Two moulded plastic halves form the case of a contactor that is never repaired, and six of these, 1.8 million a year, hold them together for good. Each passes through a hole that is 2.1 mm wide at both ends and a little wider inside, between two seats 15.4 mm apart; each seat is the floor of a round recess, 4.2 mm wide and 1.3 mm deep, in a side face that stands against the next device on the rail. The springs inside act along the seam, so the load is handling and the push on the side walls when a terminal screw is tightened to 1.2 N m, in air that may be damp.

Nothing has to come apart again, so a rivet does the job without a thread in the plastic. Brass C260 is ductile enough to be cold headed and then rolled over at the other end, and it doesn't rust in a damp board. It is tin plated.

The 2 mm shank has 0.1 mm of play in the hole's ends. The tail is hollow, with a 1.3 mm bore that leaves a wall of 0.35 mm. That wall curls outward under a light force, where a solid end would have to be upset against the plastic seat. The bore runs 1.5 mm deeper than the seat.

The head is 3.8 mm across and the set tail 3.2 mm, so both fit the 4.2 mm recesses. Both are 0.4 mm thick and end 1.3 - 0.4 = 0.9 mm below the side faces, clear of the neighbouring device.

The model, in CadQuery:

```python
"""Rivet. Semi-tubular, with its tail rolled over."""

import cadquery as cq

HALF = 9
SEAT_Z = 7.7
RIVET_HEAD_D = 3.8
RIVET_HEAD_H = 0.4
RIVET_D, RIVET_BORE, RIVET_BORE_L, RIVET_TAIL_D = 2, 1.3, 1.5, 3.2


def post(d, z0, z1):
    """Extrudes a circle from z0 to z1."""
    return cq.Workplane("XY", origin=(0, 0, z0)).circle(d / 2).extrude(z1 - z0)


rivet = (
    post(RIVET_D, -SEAT_Z, SEAT_Z)
    .union(post(RIVET_HEAD_D, SEAT_Z, SEAT_Z + RIVET_HEAD_H))
    .union(post(RIVET_TAIL_D, -SEAT_Z - RIVET_HEAD_H, -SEAT_Z))
    .cut(post(RIVET_BORE, -HALF, RIVET_BORE_L - SEAT_Z))
)

result = rivet
```
